A robot's inner link is a hollow aluminium beam. At each joint, the wall opposite the joint has a Ø116 mm hole through which a long key reaches the joint screws. Design the cover for that hole.

Measured from the hole's centre, the link has four M4 threads at ±62 mm in both directions, through a 14 mm wall. The face is flat to 72 mm either side of the link's centre line, then it rounds off. The cover keeps fingers and dust out and carries no load. One of the two sits 550 mm out on a link that starts and stops all day, so spare grams are unwelcome. It comes off only for service. Two a robot, 2,000 a year, indoors.

The threads sit 88 mm from the centre, at the corners of a square, so the cover is a square too. A side of 140 mm leaves 8 mm from hole centre to edge and stays 2 mm inside the flat part of the face. Corners are rounded to 6 mm.

With no load to carry, 2 mm sheet will do. In aluminium it weighs 14 x 14 x 0.2 x 2.7 = 106 g; steel would be nearly three times that. The blank is laser cut with four 4.5 mm holes, tumbled and powder coated. There is nothing to bend and no tool to pay for.

CAD program (CadQuery, mm):

```python
"""Access cover."""

import cadquery as cq

CLEAR = {3: 3.4, 4: 4.5, 5: 5.5, 6: 6.6, 8: 9, 10: 11, 12: 14}
SHEET = 2


def pairs(*places):
    """Each place and its mirror image across the first axis."""
    return [(u, side * v) for u, v in places for side in (-1, 1)]


ACCESS_SIZE, ACCESS_HOLES = 140, pairs((-62, 62), (62, 62))

cover = (
    cq.Workplane("XY")
    .box(ACCESS_SIZE, ACCESS_SIZE, SHEET, centered=(True, True, False))
    .edges("|Z")
    .fillet(6)
    .faces(">Z")
    .workplane(origin=(0, 0, SHEET))
    .pushPoints(ACCESS_HOLES)
    .hole(CLEAR[4])
)

result = cover
```
